- Holds a quadcopter's arm between two frame plates that are 73 mm apart, at the outer of two supports.
- Datum: the arm's axis in the support's mid-plane, 26 mm above the lower plate. The arm rises outward at 6°.
- The arm has a metal seat of 40 mm diameter, with a 3 mm hole in its underside for a locating screw tip. It must slide in from outside, then be gripped.
- Lower plate: 3.4 mm holes at 0 and 24 mm to each side, and a 3.2 mm dowel hole at 15 mm to the left, looking outward.
- Upper plate: 3.4 mm holes 18 mm to each side.
- Flat side webs, 43 mm apart, have 3.4 mm holes 16 and 37 mm above the axis.
- Load: 285 N upward at full thrust.
- 80 a year, for dry outdoor use.

This piece is both a collar and a post between the plates, so I mill it from 7075 bar, 6 mm thick. The bore is 40.06 mm and tilted 6°, so the seat slides in freely.

A 2 mm slit opens one side. An M3 screw from below passes a clear hole under the slit and pulls on a thread above it. That takes a foot 55 mm wide. Above the slit's lug, the body narrows to 43 mm to meet the webs.

On the solid side, a second screw holds the foot down. The 3 mm dowel fixes its place before the arm goes in. A threaded hole under the bore takes the locating screw.

Above the bore, a window leaves a 3 mm ring, two 7.5 mm posts and a 3 mm top bar. The bore's tilt thins the ring to 2.5 mm at the outer face. The posts hold the threads for the upper plate and the webs, each drilled 6.5 mm deep.

The part in CadQuery (millimetres):

```python
"""Outer clamp."""

import math
import cadquery as cq

SIDES = (1, -1)  # left and right of the arm, looking outward
M3_CLEAR = 3.4
LOWER_Z, LOWER_T = 515, 2
UPPER_Z = 590
BAY_Z = LOWER_Z + LOWER_T
BAY_H = UPPER_Z - BAY_Z
ARM_Z = 522
DIHEDRAL = 6
SLEEVE_SEAT_D = 40
OUTER_R = 200
CLAMP_W, CLAMP_T, CLAMP_SCREW_Y, CLAMP_SLIT, CLAMP_LUG = 55, 6, 24, 2, 7.5
CLAMP_TOP_W, CLAMP_TOP_Y = 43, 18
CLAMP_PLAY, CLAMP_RING, CLAMP_POST, CLAMP_TAP, CLAMP_CORNER, CLAMP_FILLET = 0.06, 3, 7.5, 7, 1, 3.5
DOWEL_D, DOWEL_L, DOWEL_Y = 3, 6, 15  # keys a clamp to the lower plate
CHEEK_LOW = 16
CHEEK_HIGH = 10


def arm_height(r):
    """Height of an arm's axis over the lower plate."""
    return ARM_Z + r * math.tan(math.radians(DIHEDRAL)) - BAY_Z


def clamp_outline(r):
    """A clamp lies with x across the arm, y up and z outward; the origin is on the arm's axis."""
    foot, top = -arm_height(r), BAY_H - arm_height(r)
    half = [(CLAMP_W / 2, foot), (CLAMP_W / 2, CLAMP_LUG), (CLAMP_TOP_W / 2, CLAMP_LUG), (CLAMP_TOP_W / 2, top)]
    return (
        cq.Workplane("XY")
        .polyline(half + [(-x, y) for x, y in reversed(half)])
        .close()
        .extrude(CLAMP_T / 2, both=True)
        .edges("|Z")
        .filter(lambda e: abs(e.Center().x) > CLAMP_W / 2 - 1 or e.Center().y > top - 1)
        .fillet(CLAMP_CORNER)
        .edges("|Z")
        .filter(lambda e: math.dist((abs(e.Center().x), e.Center().y), half[2]) < 0.01)
        .fillet(CLAMP_FILLET)
    )


def clamp_window(r, bore):
    top = BAY_H - arm_height(r) - CLAMP_RING
    ring = cq.Workplane("XY").circle(bore / 2 + CLAMP_RING).extrude(2 * CLAMP_T, both=True)
    return (
        cq.Workplane("XY")
        .box(CLAMP_TOP_W - 2 * CLAMP_POST, top, 2 * CLAMP_T, centered=(True, False, True))
        .cut(ring)
        .edges("|Z")
        .fillet(CLAMP_FILLET)
    )


def cheek_screws(r):
    """Their heights over the arm's axis."""
    return CHEEK_LOW, BAY_H - arm_height(r) - CHEEK_HIGH


def clamp(r, bore):
    """A collar that stands between the plates; a screw from below draws its slit shut."""
    foot, top = -arm_height(r), BAY_H - arm_height(r)
    seat = (
        cq.Workplane("XY")
        .circle((bore + CLAMP_PLAY) / 2)
        .extrude(2 * CLAMP_T, both=True)
        .rotate((0, 0, 0), (1, 0, 0), -DIHEDRAL)
    )
    slit = cq.Workplane("XY").box(CLAMP_W, CLAMP_SLIT, 2 * CLAMP_T, centered=(False, True, True))
    body = clamp_outline(r).cut(clamp_window(r, bore)).cut(seat).cut(slit)

    # the clamping screw
    body = body.cut(cq.Workplane("XZ", origin=(CLAMP_SCREW_Y, 0, 0)).circle(M3_CLEAR / 2).extrude(-foot))
    body = body.cut(
        cq.Workplane("ZX", origin=(CLAMP_SCREW_Y, 0, 0)).circle(3 / 2).extrude(CLAMP_LUG + CLAMP_FILLET)
    )  # M3

    # the foot
    body = body.cut(cq.Workplane("ZX", origin=(-CLAMP_SCREW_Y, foot, 0)).circle(3 / 2).extrude(CLAMP_TAP + 1))  # M3
    body = body.cut(
        cq.Workplane("ZX", origin=(DOWEL_Y, foot, 0)).circle(DOWEL_D / 2).extrude(DOWEL_L - LOWER_T + 1)
    )

    # the top and the cheeks
    body = body.cut(
        cq.Workplane("XZ", origin=(0, top, 0))
        .pushPoints([(s * CLAMP_TOP_Y, 0) for s in SIDES])
        .circle(3 / 2)
        .extrude(CLAMP_TAP - 0.5)
    )  # M3
    for s in SIDES:
        body = body.cut(
            cq.Workplane("YZ", origin=(s * CLAMP_TOP_W / 2, 0, 0))
            .pushPoints([(y, 0) for y in cheek_screws(r)])
            .circle(3 / 2)
            .extrude(-s * (CLAMP_TAP - 0.5))
        )  # M3
    return body


lock_screw = cq.Workplane("XZ").circle(3 / 2).extrude(arm_height(OUTER_R))  # M3 for the lock screw

result = clamp(OUTER_R, SLEEVE_SEAT_D).cut(lock_screw)
```
